The battery bay of a walking toy needs a floor to carry a 57 g battery box and a roof through which its two 1.2 mm leads leave; one shape for both is wanted, 60,000 a year, fitted by a child without glue. With x from the centre line and y back from the motor shaft, a 3 mm bulkhead has its rear face at y 15 and notches 10 mm wide at x ±10, open at its top and bottom edges. The side walls, 3 mm thick with inner faces at x ±16.5, have corner pockets from y 24 to 31.5, closed at the rear for the floor and open there for the roof. Rivet heads 4.5 mm across stand 0.3 mm proud of the box's underside at x ±7.45, y 23.35, and the leads come up near the same line with plugs 2.54 mm square.

Roof and floor meet the same neighbours, so the main difference is what passes through them, and a single slot can serve both. It is 21 mm long and 5.5 mm wide, centred at y 23.35. In the floor it takes both rivet heads, which span 19.4 mm, so the box stands flat. In the roof it passes the leads, plugs included.

The piece is 3 mm plywood, cut by laser, and 33 mm wide to fit between the walls. Two headed tenons, 10.1 mm wide with two slits each, spring into the bulkhead's notches, and their heads keep them from pulling out to the rear. At the rear, each side has an ear 7.6 mm wide with one slit. On the floor it springs into the wall's closed 7.5 mm pocket; on the roof it only lies in the open one, and the bulkhead does the gripping. Notches and floor pockets are open below, so the floor carries the box's 0.56 N by the friction of its four joints alone. At a friction coefficient of 0.3 their eight gripped edges need 0.56 / (8 × 0.3) = 0.23 N each. The weakest spring is a headed tenon's outer prong, 2.4 mm wide and 5.65 mm long; bent by its 0.05 mm share of the grip, it presses with about 3 N even if the plywood's modulus is only 1,000 N/mm², so the joints hold.

The part in build123d (millimetres):

```python
"""Bay end. Roof and floor of the bay; the floor is gripped at all four corners."""

from build123d import *

PLY = 3  # each lot of sheets is measured, and the joints are cut to that thickness
GRIP = 0.1  # a slit tenon is this much wider than its mortise; the kerf is set on a test joint for each lot
PLAY = 0.15  # room for the scatter of the sheet's thickness, in mortises and under heads
WIDE_TENON = 10
SLIT, SLIT_ROOT = 0.25, 1.5  # the slit that lets a tenon spring, and how far it runs past the shoulder
BARB, HEAD_L = 0.5, 1  # the head of a tenon in an open notch
LEAD_IN = 0.3
HEAD_END = PLY + PLAY + HEAD_L
SHAFT_L = 37
FLAT_L = 8
SHOULDER_X = SHAFT_L / 2 - FLAT_L  # where the flats begin
PLATE_Y = 12  # front face of the bulkhead
BAY_X = SHOULDER_X + 2 * PLY  # inner face of the side walls
BAY_FRONT = PLATE_Y + PLY
BAY_BACK = 31.5
END_TENON_X, END_EAR = 10, 7.5
LEAD_SLOT_L, LEAD_SLOT_W = 21, 5.5  # for the leads in the roof, and the holder's rivets in the floor
HOLDER_FLOOR = 1.2
CELL_D = 14.3
CELL_Y = HOLDER_FLOOR + CELL_D / 2
LEAD_SLOT_Y = BAY_FRONT + CELL_Y
SIDES = (1, -1)


def rounded(*corners):
    """A face from corners (x, y) or (x, y, radius)."""
    with BuildSketch() as face:
        with BuildLine():
            FilletPolyline([c[:2] for c in corners], radius=[c[2] if len(c) > 2 else 0 for c in corners], close=True)
        make_face()
    return face.sketch


def span(x0, x1, y0, y1):
    """A rectangle between two x and two y."""
    with BuildSketch() as face:
        with Locations(((x0 + x1) / 2, (y0 + y1) / 2)):
            Rectangle(abs(x1 - x0), abs(y1 - y0))
    return face.sketch


def tenon(width):
    """A tenon one ply long that points to +x from its shoulder, with a lead-in."""
    half = (width + GRIP) / 2
    return rounded((0, -half), (PLY - LEAD_IN, -half), (PLY, LEAD_IN - half), (PLY, half - LEAD_IN), (PLY - LEAD_IN, half), (0, half))


def headed_tenon(width):
    """A tenon for an open notch: it goes in sideways, and its small head stands behind the far face."""
    half, head, neck = (width + GRIP) / 2, width / 2 + BARB, PLY + PLAY
    return rounded((0, -half), (neck, -half), (neck, -head), (HEAD_END, -head, LEAD_IN), (HEAD_END, head, LEAD_IN), (neck, head), (neck, half), (0, half))


def slits(width):
    """One slit in a narrow tenon, two in a wide one."""
    with BuildSketch() as face:
        with Locations((-SLIT_ROOT, 0)):
            with GridLocations(0, width / 2, 1, 2 if width == WIDE_TENON else 1):
                Rectangle(SLIT_ROOT + HEAD_END, SLIT, align=(Align.MIN, Align.CENTER))
    return face.sketch


def both_edges(x, *heights):
    """Places on the left and right edges, each with its x pointing outward."""
    return [Location((side * x, z), 90 - 90 * side) for side in SIDES for z in heights]


with BuildPart() as part:
    with BuildSketch():
        add(span(-BAY_X, BAY_X, BAY_FRONT, BAY_BACK))
        with Locations(both_edges(BAY_X, BAY_BACK - END_EAR / 2)):
            add(tenon(END_EAR))
            add(slits(END_EAR), mode=Mode.SUBTRACT)
        with Locations([Location((side * END_TENON_X, BAY_FRONT), -90) for side in SIDES]):
            add(headed_tenon(WIDE_TENON))
            add(slits(WIDE_TENON), mode=Mode.SUBTRACT)
        with Locations((0, LEAD_SLOT_Y)):
            SlotOverall(LEAD_SLOT_L, LEAD_SLOT_W, mode=Mode.SUBTRACT)
    extrude(amount=PLY)

result = part.part
```
